- Closes the upper end of a vertical steel box that carries a robot arm and has cables inside.
- The box is 370 mm square outside with 7.9 mm walls. Its centre line is the datum.
- A fitter must be able to reach in from above with one hand and a cable.
- A round sheet cover closes that access: 205 mm diameter, 1.9 mm thick, held by four M6 × 10 button screws on a 184 mm circle, on the box's diagonals.
- No working load; the box moves up and down at 0.2 m/s.
- Dust and spatter fall on it from above.
- Twenty a year.

The cap has to close the box for good and still let a hand in. It is a 370 mm square of S355 plate, flush with the walls and welded to them all round.

A 160 mm round opening passes a hand with a cable. The 205 mm cover overlaps its edge by 22.5 mm, which keeps falling dust out. The four M6 holes lie 12 mm outside the opening's edge.

Plate 12.7 mm thick takes the threads directly: the screws reach 8.1 mm into it through the sheet, so no nuts are needed where nobody could hold them. Outline and opening come from one flat cutting job. The four holes are drawn at the thread's outside diameter, 6 mm, so they are left out of that job, then drilled 5 mm and tapped M6. The edges are broken, because hands pass over them, and the cap is painted with the box.

CAD program (FreeCAD, mm):

```python
"""Ram cap."""

import math

import FreeCAD as App
import Part
from FreeCAD import Vector

T13 = 12.7


def ring(d, count, start=0.0):
    return [(d / 2 * math.cos(a), d / 2 * math.sin(a)) for a in (math.radians(start + 360 * k / count) for k in range(count))]


RAM = 370
RAM_PORT = 160
COVER_SCREWS = ring(184, 4, 45)

t = T13
holes = [(COVER_SCREWS, 6)]

plate = Part.makeBox(RAM, RAM, t, Vector(-RAM / 2, -RAM / 2, 0))
cuts = [Part.makeCylinder(RAM_PORT / 2, t)]
for points, d in holes:
    for x, y in points:
        cuts.append(Part.makeCylinder(d / 2, t, Vector(x, y, 0)))

result = plate.cut(cuts)
Part.show(result)
```
